An air cylinder pushes a locking pin into a column, and its rear end needs an anchor under a steel beam. Take the cylinder's rear pivot as datum: an M8 cross screw through a tang 16 mm wide. The beam's flat underside, 80 mm wide, is 30 mm above the pivot, and the beam ends 22 mm behind it. It is an S235 tube, 50 mm high with a 1.5 mm wall, and open at that end. The 36 mm barrel begins 20 mm in front. The cylinder pushes with up to 245 N and pulls with 206 N along its axis, and it must be able to swing slightly to line up. Make 24 a year for a dry hall.

One plate beside the tang is enough for 245 N, and it leaves the other side open for the screw. It is laser-cut from 4 mm S235 and welded under the beam by its top edge.

That edge is 50 mm long, from the beam's end to 28 mm in front of the pivot. The thrust acts 30 mm below it, so the bending stress there is 245 x 30 / 1,667 = 4.4 MPa. The plate's middle is 10 mm beside the cylinder's axis, which twists it: 2,450 N mm on the 24 mm wide part near the hole gives about 21 MPa. The beam's thin wall works harder: the thrust's moment presses on it with 7,350 / 33 = 220 N near the open end. Only the rear half of the edge presses, the front half pulls. Taken as a strip 25 mm long and 78.5 mm across, with corners that give a little, the wall bends at roughly 0.16 x 220 x 78.5 / 9.375 = 295 MPa, above the 235 MPa at which it yields. So the beam's open end must be closed with a 3 mm plate, welded on all round. The lug then turns about that held end, and the wall takes the 220 N along all 50 mm, at roughly 147 MPa.

Below, the front edge steps back to 9 mm from the pivot, well short of the barrel. The 8.4 mm hole passes the M8 screw. Its self-locking nut is left just short of clamping the tang, so that the cylinder can swing.

The model, in FreeCAD:

```python
"""Latch lug, drawn lying flat: the pivot is the origin, y is up and x points back to the beam's end."""

import math

import FreeCAD as App
import Part
from FreeCAD import Vector

LATCH_TUBE = (80, 50, 1.5)
LATCH_DROP = 80
GUIDE_DROP = LATCH_DROP - LATCH_TUBE[1]
LUG_BACK = 22
LUG_T = 4
PIVOT_HOLE = 8.4
BARREL_D = 36
UP = Vector(0, 0, 1)


def plate(outline, thickness, *hole_sets):
    """A flat piece on z = 0; each hole set gives the places of each diameter."""
    piece = outline.extrude(UP * thickness)
    for holes in hole_sets:
        for diameter, spots in holes.items():
            for spot in spots:
                piece = piece.cut(Part.makeCylinder(diameter / 2, thickness, Vector(*spot)))
    return piece


def rounded_polygon(corners, radius):
    points = [Vector(*corner) for corner in corners]
    arcs = []
    for i, point in enumerate(points):
        back = (points[i - 1] - point).normalize()
        ahead = (points[(i + 1) % len(points)] - point).normalize()
        inward = (back + ahead).normalize()
        half_angle = back.getAngle(ahead) / 2
        setback = radius / math.tan(half_angle)
        middle = point + inward * (radius / math.sin(half_angle) - radius)
        arcs.append((point + back * setback, middle, point + ahead * setback))

    edges = []
    for i, (start, middle, end) in enumerate(arcs):
        edges.append(Part.Arc(start, middle, end).toShape())
        edges.append(Part.makeLine(end, arcs[(i + 1) % len(arcs)][0]))
    return Part.Face(Part.Wire(edges))


corners = ((-9, -14), (12, -14), (LUG_BACK, GUIDE_DROP), (-28, GUIDE_DROP), (-28, GUIDE_DROP - 5), (-9, BARREL_D / 2))

result = plate(rounded_polygon(corners, 1), LUG_T, {PIVOT_HOLE: [(0, 0)]})
Part.show(result)
```
